At the tip of a motorcycle footrest, a rubber sleeve has to be kept on its steel spine, a channel 31 mm high and 20 mm wide in 2.5 mm sheet. With the channel's centreline as datum, the sleeve's end is 39 mm wide below the tread, reaches 25.5 mm down with 15 mm corner radii and 41 mm up to the surface the shoe stands on, and presses outwards with about 195 N at rest and 380 N in each swing. The shoe and the passenger's hand must meet no sharp or proud steel there, in rain and road salt, and 50,000 are wanted yearly.

A flat blank is enough: the rubber's push is spread over its face, and the channel holds its middle. I use 2.5 mm DC01, a mild steel that blanks cleanly and welds easily to the channel's end. Bare, it would rust in road salt, so plate and channel are zinc-plated and yellow-passivated once welded, before the sleeve goes on.

The outline follows the sleeve: 39 mm wide, 25.5 mm down from the centreline, with 15 mm lower corners, so no steel stands out where a hand pulls the footrest. At the top it stops at 35 mm, 6 mm below the tread, so the shoe stands on rubber. The upper corners are rounded at 6 mm.

There are no holes, so one stroke of a blanking die makes it, and tumbling takes off the burr.

The model, in CadQuery:

```python
"""End plate."""

import cadquery as cq

sheet_t = 2.5
plate_w, plate_top, plate_bottom, plate_top_r, plate_bottom_r = 39, 35, 25.5, 6, 15

result = (
    cq.Workplane("XY")
    .center(0, (plate_top - plate_bottom) / 2)
    .rect(plate_w, plate_top + plate_bottom)
    .extrude(sheet_t)
    .edges("|Z and >Y")
    .fillet(plate_top_r)
    .edges("|Z and <Y")
    .fillet(plate_bottom_r)
)
```
